Farmers fill a drone's spray tank from cans and hoses at the field's edge. This part sits in the filler and keeps straw, grit and lumps out of the tank. Each nozzle has its own finer filter.

Datum: the mouth's upper rim, on the filler's axis.

- The mouth is 80 mm in diameter. From 6 mm below the rim the neck is about 95 mm wide inside.
- While the tank is being filled, its air can leave only through this mouth.
- The closed cap's inner face is 1.6 mm above the rim. Its ring seal bears on the rim outside 86 mm diameter and must not be disturbed.
- At least 80 mm is free below the rim.
- Leave 65 mm clear for a spout.
- Stop anything thicker than 1.5 mm.
- Pass 30 L/min without overflowing.
- It lifts out by hand for rinsing.
- Crop chemicals. 3,000 a year.

A cup that hangs by its rim needs no fastening and lifts out for rinsing. Polypropylene resists the chemicals, and injection moulding forms cup and slots in one shot, with blades on the core for the slots. There is no separate mesh to fit or tear.

The rim is 85 mm in diameter and 1.5 mm thick. It therefore lies inside the seal and 0.1 mm under the closed cap, which keeps it from jumping out. The cup is 79 mm wide at the top, leaves 76 mm clear for the spout, and tapers to 68 mm outside and 65 mm inside at its floor, 48 mm down. The taper frees it from both mould and mouth.

The floor has 34 slots, each 1.2 mm wide, 3 mm apart, with a rib left across the middle. They open about 970 mm². Alone they would pass 30 L/min at 0.5 m/s, which takes some 40 mm of head, just inside the cup's depth.

But the tank's air must get out too, and 30 L/min drives out 0.5 L of it a second. The rim closes the mouth and the liquid covers every slot in the floor, so with these alone the cup would gurgle and overflow well below 30 L/min. Its wall therefore has 24 upright slits, from the floor's edge to 8 mm below the rim, where the neck is wide. The liquid then stands about 20 mm deep and leaves over 500 mm² of slit above it for the air. With a clogged floor it covers the slits as well, and the cup will overflow sooner.

Ribs in the cavity form the slits, as they run out at the floor and the wall tapers. The slits narrow from 1.4 mm at the floor to 1.2 mm at their top, so that they slip off the ribs.

The part in build123d (millimetres):

```python
"""Strainer."""

import math
from build123d import *

FILLER_D = 80
STRAINER_H, STRAINER_FLANGE, STRAINER_WALL = 48, 85, 1.5


def figure(points, plane=Plane.XY, radius=0):
    """A polygon with rounded corners that faces along its plane's normal."""
    turn = sum(a[0] * b[1] - b[0] * a[1] for a, b in zip(points, [*points[1:], points[0]]))
    with BuildSketch(plane) as sketch:
        Polygon(*(points if turn > 0 else points[::-1]), align=None)
        if radius:
            fillet(sketch.vertices(), radius)
    return sketch.sketch


def level(z):
    return Plane.XY.offset(z)


def turn_z(points, mode=Mode.ADD):
    """Revolves a profile of (radius, z)."""
    revolve(figure(points, Plane.XZ), Axis.Z, mode=mode)


r, foot, w = FILLER_D / 2 - 0.5, FILLER_D / 2 - 6, STRAINER_WALL
with BuildPart() as strainer:
    turn_z([(0, -STRAINER_H), (foot, -STRAINER_H), (r, 0), (STRAINER_FLANGE / 2, 0), (STRAINER_FLANGE / 2, w), (r - w, w), (foot - w, w - STRAINER_H), (0, w - STRAINER_H)])
    with BuildSketch(level(-STRAINER_H)):
        for y in range(-24, 25, 3):
            length = math.sqrt((foot - 4) ** 2 - y ** 2) - 2
            with Locations((length / 2 + 1.5, y), (-length / 2 - 1.5, y)):
                Rectangle(length, 1.2)
    extrude(amount=w, mode=Mode.SUBTRACT)
    with BuildPart(mode=Mode.PRIVATE) as slit:  # lets the tank's air out above the liquid; it narrows upward for the mould
        extrude(figure([(-0.7, -STRAINER_H), (0.7, -STRAINER_H), (0.6, -8), (-0.6, -8)], Plane.YZ.offset(foot - 2)), r - foot + 2)
    with PolarLocations(0, 24):
        add(slit.part, mode=Mode.SUBTRACT)

result = strainer.part
```
